The controller of a drive row needs a backbone that holds its circuit board and hangs the whole unit, under 4 kg, in a 50 mm wide place. From the middle of the unit's lower rear edge, the plate behind has M6 threads at heights of -20 and 412, and the board stands on six clinched M3 standoffs (4.2 holes) on the left wall, at heights of 22, 160 and 290 and depths of 148 and 240. Decks with 14 mm lips are spot welded in at heights of 0 and 380, a 1 mm front with small bends closes the unit at a depth of 270, and a 1.5 mm cover on the right comes off for service, with one of its 2.2 tapping screws at height 190 and depth 13.

The back and the left wall are one folded piece of 1.5 mm galvanised steel, laser cut. The right side stays open, so the board can be reached once the cover is off. The unit is 49 wide, which leaves 1 mm to its neighbour.

The wall is 269 deep, the front's sheet making up the 270. Small notches in its front corners clear the front's bends. On the right, a flange 20 high takes the cover's screw in a 1.8 pilot hole. It stands 1.5 mm inside the unit's width, for the cover, and stops 2 mm short of the decks' lips.

The back runs on above and below as ears 37.5 wide, with 6.6 holes for M6. With 4 kg acting 135 mm from the plate, the upper screw is pulled by 4 x 9.81 x 135 / 432 = 12 N, which the sheet bears easily.

CAD program (CadQuery, mm):

```python
"""Control chassis."""

import cadquery as cq

SHEET = 1.5
BEND_R = 2  # inside radius
DRIVE_H = 380
DRIVE_D = 270
NARROW = 49
DRIVE_EARS = (-20, 412)
THIN = 1
DECK_LIP = 14
SIDE_COVER_SCREW = (DRIVE_H / 2, 13)
COVER_PILOT = 1.8
BOARD_SCREWS = [(y, z) for y in (22, 160, 290) for z in (148, 240)]

RELIEF = BEND_R + 1.5 * SHEET  # How far a corner's relief reaches from the outer face: half a thickness past the bend.
SIDE_D = DRIVE_D - THIN

w = NARROW
outer_r = BEND_R + SHEET
ear = w / 2 - SHEET - RELIEF
lip_x = w / 2 - SHEET

# Left wall, and the back as far as its middle
side = (
    cq.Workplane("XZ")
    .moveTo(-w / 2, SIDE_D)
    .lineTo(-w / 2, outer_r)
    .tangentArcPoint((outer_r, -outer_r))
    .lineTo(0, 0)
    .lineTo(0, SHEET)
    .lineTo(-w / 2 + outer_r, SHEET)
    .tangentArcPoint((-BEND_R, BEND_R))
    .lineTo(-w / 2 + SHEET, SIDE_D)
    .close()
    .extrude(-DRIVE_H)
)

# The rest of the back, and the flange for the cover's screw
lip = (
    cq.Workplane("XZ", origin=(0, DECK_LIP + 2, 0))
    .moveTo(0, 0)
    .lineTo(lip_x - outer_r, 0)
    .tangentArcPoint((outer_r, outer_r))
    .lineTo(lip_x, 20)
    .lineTo(lip_x - SHEET, 20)
    .lineTo(lip_x - SHEET, outer_r)
    .tangentArcPoint((-BEND_R, -BEND_R))
    .lineTo(0, SHEET)
    .close()
    .extrude(-(DRIVE_H - 2 * (DECK_LIP + 2)))
)

ear_y0, ear_y1 = DRIVE_EARS[0] - 14, DRIVE_EARS[1] + 16
ears = cq.Workplane("XY", origin=(0, (ear_y0 + ear_y1) / 2, 0)).box(
    2 * ear, ear_y1 - ear_y0, SHEET, centered=(True, True, False)
)

ear_holes = cq.Workplane("XY").pushPoints([(0, y) for y in DRIVE_EARS]).circle(6.6 / 2).extrude(SHEET)
standoffs = cq.Workplane("YZ", origin=(-w / 2, 0, 0)).pushPoints(BOARD_SCREWS).circle(4.2 / 2).extrude(w / 2)
cover_hole = cq.Workplane("YZ").pushPoints([SIDE_COVER_SCREW]).circle(COVER_PILOT / 2).extrude(w / 2)
notches = (  # room for the front's bends
    cq.Workplane("YZ").pushPoints([(0, SIDE_D), (DRIVE_H, SIDE_D)]).rect(4, 2).extrude(w, both=True)
)

result = (
    side.union(lip)
    .union(ears)
    .cut(ear_holes)
    .cut(standoffs)
    .cut(cover_hole)
    .cut(notches)
)
```
